A stepped piston sets the stroke of a hydraulic pump. Delivery pressure, up to 343 bar, always acts on its small end; a valve feeds or vents the large end. Stations are along its axis from the middle of the tilting pin, which it carries, at full flow.

- Large bore: 38 mm, from -34 to -14, opening to 40 mm beyond -34. A stop stands at -63.
- Small bore: 22 mm, from +37 to +72. A 5 mm oil drilling enters at +69. A stop stands at +79.
- Travel: 22 mm toward the small end.
- Tilting pin: 22 mm long, tapped M24 x 1.5 right through. It is already in the housing when the piston comes in from the large end.
- Net force on the pin: 13 kN toward the large end, 26 kN the other way.
- No soft seals. 2,400 a year.

With no soft seals, both lands rely on 0.04 mm of clearance, so the piston is nitriding steel, turned, hardened and ground.

The large land runs from -63 to -11 and fills its 20 mm of bore at both ends of travel. Four shallow grooves spread the oil pressure round it. Its shoulder takes the 26 kN push on the tilting pin; the thread takes only the 13 kN return.

The small land, 21.96 mm, passes through the pin's 22.5 mm thread core, so the piston can be screwed in from the large end by a 6 mm slot. That land stops at +45. At least flow it then only just reaches the oil drilling, and a 12 mm nose goes on to the stop while oil flows round it. The price is a short grip at full flow: 8 mm in the small bore.

CAD program (build123d, mm):

```python
"""Servo piston."""

from build123d import *

UP = (Align.CENTER, Align.CENTER, Align.MIN)
PLAY = 0.04
SERVO_LARGE = 38
SERVO_SMALL = 22
SERVO_ENDS = (-63, 57)  # from the tilting pin
TILT_PIN_T = 22


def outline(points):
    """A face through points; a third number is the radius of the arc to that point, clockwise if positive."""
    with BuildSketch(mode=Mode.PRIVATE) as sketch:
        with BuildLine():
            for a, b in zip(points, [*points[1:], points[0]]):
                RadiusArc(a[:2], b[:2], b[2]) if len(b) == 3 else Line(a[:2], b)
        make_face()
    face = sketch.face()
    return face if face.normal_at().Z > 0 else -face


def turned(points):
    revolve(Plane.XZ * outline(points), Axis.Z)


def tube(bore, outside, length):
    with BuildPart() as part:
        Cylinder(outside / 2, length, align=UP)
        Hole(bore / 2)
    return part.part


def groove(r, start, end):
    with Locations((0, 0, start)):
        add(tube(2 * r, 2 * r + 20, end - start), mode=Mode.SUBTRACT)


LARGE_R, SMALL_R = (SERVO_LARGE - PLAY) / 2, (SERVO_SMALL - PLAY) / 2
SERVO = [(6, SERVO_ENDS[1]), (6, SERVO_ENDS[1] - 11), (SMALL_R, SERVO_ENDS[1] - 12), (SMALL_R, TILT_PIN_T / 2 + 1), (12, TILT_PIN_T / 2),
         (12, -TILT_PIN_T / 2), (LARGE_R, -TILT_PIN_T / 2), (LARGE_R, SERVO_ENDS[0] + 1), (LARGE_R - 1, SERVO_ENDS[0])]
SERVO_GROOVES = [(10.8, -TILT_PIN_T / 2, 4 - TILT_PIN_T / 2), *[(LARGE_R - 0.5, z, z + 1.5) for z in (-44, -36, -28, -20)]]  # thread relief, balancing grooves
DRIVER_SLOT = (6, 4)

with BuildPart() as piston:
    turned([(0, SERVO_ENDS[1]), *SERVO, (0, SERVO_ENDS[0])])
    for sizes in SERVO_GROOVES:
        groove(*sizes)
    with Locations((0, 0, SERVO_ENDS[0])):
        Box(SERVO_LARGE, *DRIVER_SLOT, align=UP, mode=Mode.SUBTRACT)

result = piston.part
```
